A drone's outrunner motor has its rotor bell above two ball bearings. The shaft joins the bell to the bearings and centres the propeller.
Datum: top face of the bell, z up.
- Bell: 10 mm bore from z = 0 to −8, fixed to the shaft for good.
- Bearings: 10 mm bore, inner rings at −8.5 to −14.5 and −25.5 to −31.5. The shaft must slide through both by hand.
- A wave washer between bell and upper ring preloads the bearings with 30 N.
- Below: an M4 screw and a 12 mm washer hold the lower ring.
- Propeller hub: 14 mm bore, 6 mm deep, standing on the bell. It is screwed to the bell, so the shaft carries no drive torque.
- Load: 88 N upwards from the bell, at 3,600 rpm.
- Wet, with farm chemicals. 1,200 a year.

Lift tries to pull the bell up off the shaft. A press fit alone would have to hold it, so the shaft gets a head above the bell. The head is 13.95 mm across and 3 mm high, and also centres the propeller hub in its 14 mm bore.

Free-cutting 303 stainless suits the lathe and the wet. Under the head, 8 mm of the shaft is 10.03 mm across, a press fit in the bell. Below that it is ground to 9.988 mm, so it slides through the bearing rings.

It ends at z = −31.5, level with the lower ring's face. The end screw then pulls its washer against the shaft, not hard against the bearing, and the wave washer alone sets the preload. The M4 thread is 9 mm deep. Small chamfers at the end and on the head help assembly.

The part in FreeCAD (millimetres):

```python
"""Motor shaft. Its head takes the lift from the bell and centres the propeller."""

import math
import FreeCAD as App
import Part
from FreeCAD import Vector

POD_DECK = 20
BEARING_BORE = 10
JOURNAL_D = BEARING_BORE - 0.012
WAVE_WASHER = (10.2, 13.5, 0.5)  # as fitted under the bell: it preloads both bearings, the way that the lift pulls
BASE_SPIGOT = 2
TOWER_H = 21
BELL_HUB = 8
SHAFT_HEAD, SHAFT_HEAD_H = 14, 3
BELL_Z = POD_DECK + TOWER_H + WAVE_WASHER[2] + BELL_HUB
SHAFT_L = BELL_Z - POD_DECK + BASE_SPIGOT  # the end screw seats on the shaft, so the wave washer alone sets the preload
PITCH = {3: 0.5, 4: 0.7, 5: 0.8, 6: 1, 8: 1}
Z = Vector(0, 0, 1)


def hole(shape, at, way, d, depth):
    return shape.cut(Part.makeCylinder(d / 2, depth, at, way))


def tapped(shape, at, way, d, depth):
    """A blind thread, drilled three pitches deeper."""
    shape = hole(shape, at, way, d, depth)
    return hole(shape, at, way, d - PITCH[d], depth + 3 * PITCH[d])


def chamfered(points):
    """Points (r, z); a third number chamfers that corner."""
    out = []
    for k, (r, z, *size) in enumerate(points):
        for near in (points[k - 1], points[(k + 1) % len(points)]) if size else ():
            step = size[0] / math.hypot(near[0] - r, near[1] - z)
            out.append((r + (near[0] - r) * step, z + (near[1] - z) * step))
        out += [] if size else [(r, z)]
    return out


def half_section(points):
    corners = [Vector(r, 0, z) for r, z in chamfered(points)]
    return Part.Face(Part.makePolygon(corners + corners[:1]))


SHAFT_SECTION = [(0, -SHAFT_L), (JOURNAL_D / 2, -SHAFT_L, 0.3), (JOURNAL_D / 2, -BELL_HUB), (BEARING_BORE / 2 + 0.015, -BELL_HUB), (BEARING_BORE / 2 + 0.015, 0),
                 (SHAFT_HEAD / 2 - 0.025, 0), (SHAFT_HEAD / 2 - 0.025, SHAFT_HEAD_H, 0.5), (0, SHAFT_HEAD_H)]
SHAFT_TAP = 9

shaft = half_section(SHAFT_SECTION).revolve(Vector(0, 0, 0), Z, 360)
shaft = tapped(shaft, Vector(0, 0, -SHAFT_L), Z, 4, SHAFT_TAP)

result = shaft
Part.show(result)
```
